- A mower deck has a roller ahead of each front corner, which lifts it over bumps. This part holds the roller's outer end; a lug on the deck holds the inner end.
- Origin at the deck's front corner: y rearward, z above ground; mm.
- Roller: 76 in diameter, axis at y -48, z 118. Its 12 mm axle has an M6 thread in the end and butts on this part.
- Deck side: a flat 3 mm steel wall, from z 91 to 145, running back at least 200 from the corner. Its outer face is in line with the axle's end.
- A bump as wide as the roller must meet the roller before this part.
- Load on this end: 270 N upward, and 130 N sideways in a turn.
- The same piece should fit left and right. 80 a year, outdoors, in wet grass.

The axle's end and the deck's outer face lie in one plane, so a flat plate can lap over the wall and run straight on to the roller. Being flat, it fits both sides. I cut it by laser from 3 mm S235, weld it to the deck's side and powder coat it with the deck.

The lap is 89 mm long and as high as the wall, 54 mm, which gives long welds. Ahead of the corner the arm narrows to a nose 37 mm high that ends 20 mm beyond the axle. All of the nose lies within the roller's 38 mm radius, so a bump as wide as the roller meets the roller first.

At the corner the upward load gives 270 N x 48 mm = 13 N m, or 9 MPa. The side load bends the thin direction and decides: 130 N x 48 mm on 81 mm³ is 77 MPa. A 6.6 mm hole takes the axle's screw.

The model, in CadQuery:

```python
"""Roller arm. Origin at the deck's front corner; it laps over the deck's side, and its nose carries the roller."""

import cadquery as cq

CLEAR = {3: 3.4, 4: 4.5, 5: 5.5, 6: 6.6, 8: 9, 10: 11}  # clearance holes
PLATE = 3
DECK_Z = 148
DECK_LOW_Z = 91
ROLLER_Z = 118
ROLLER_AHEAD = 48
ROLLER_ARM_LAP = 89

top, nose = DECK_Z - PLATE, -ROLLER_AHEAD - 20
arm = (
    cq.Workplane("YZ")
    .polyline([
        (0, DECK_LOW_Z),
        (ROLLER_ARM_LAP, DECK_LOW_Z),
        (ROLLER_ARM_LAP, top),
        (0, top),
        (nose, ROLLER_Z + 18),
        (nose, ROLLER_Z - 19),
    ])
    .close()
    .extrude(PLATE / 2, both=True)
    .edges("|X and >Y").fillet(2)
    .edges("|X and <Y").fillet(15)
    .faces(">X").workplane(origin=(0, -ROLLER_AHEAD, ROLLER_Z))
    .hole(CLEAR[6])
)

result = arm
```
